Each robot shoulder hangs from two roof beams. This part joins the shoulder's horizontal bridge to the plate that is clamped under a beam. Take the bridge's top face as z = 0, with Y along the beam.

- The clamped plate's underside is at z = 76.2 mm. It is 127 mm in X and 140 mm in Y, centred over this part. Four M12 threads for the clamp's bolts pass right through it, at 92 x 92 mm on the same centre.
- The bridge is 139.7 mm in Y, on the same centre.
- Both neighbours are weldable steel, 15.9 mm thick.
- Carry 1,000 N vertically, and a reversing moment of 125 N m about X from the motor's peak torque.
- 120 a year.

The moment about X decides how the part stands. A length of rectangular steel tube, laid with its axis along Y, puts two full side walls in the plane of that moment. Each is 4.8 mm thick and 130 mm long, so 125 N m gives 125,000 / (2 x 4.8 x 130² / 6) = 4.6 MPa. The vertical load adds less than 1 MPa.

Stock tube of 101.6 x 76.2 mm has the required height as it comes, so the only operation is a square saw cut. Its width leaves 12.7 mm of the upper plate free on each side for a fillet weld. The plate's threaded holes reach 52 mm from the middle, 1.2 mm past the tube's sides, so each upper side weld keeps to the middle 60 mm, 10 mm clear of them. The 130 mm length leaves about 5 mm at each end on both neighbours, for a 4 mm fillet (2.8 mm throat) across the tube's 82 mm flat. The two upper end welds alone carry the moment: 125,000 / 130 = 960 N each, or 960 / (82 x 2.8) = 4.2 MPa, and the vertical load adds about 2 MPa. Mild steel welds directly to both neighbours, and the part is powder coated together with the bridge.

The part in CadQuery (millimetres):

```python
"""Hanger riser, drawn on end: the tube runs along Z from z = 0, with its 76.2 mm height along Y.

As fitted, Z lies along the beam and Y points up.
"""

import cadquery as cq

BEAM_WALL = 4.8
RISER = (101.6, 76.2, 130)

w = RISER[0]
h = RISER[1]
wall = BEAM_WALL
length = RISER[2]

bore = (
    cq.Workplane("XY")
    .rect(w - 2 * wall, h - 2 * wall)
    .extrude(length)
    .edges("|Z")
    .fillet(wall)
)

result = (
    cq.Workplane("XY")
    .rect(w, h)
    .extrude(length)
    .edges("|Z")
    .fillet(2 * wall)
    .cut(bore)
)
```
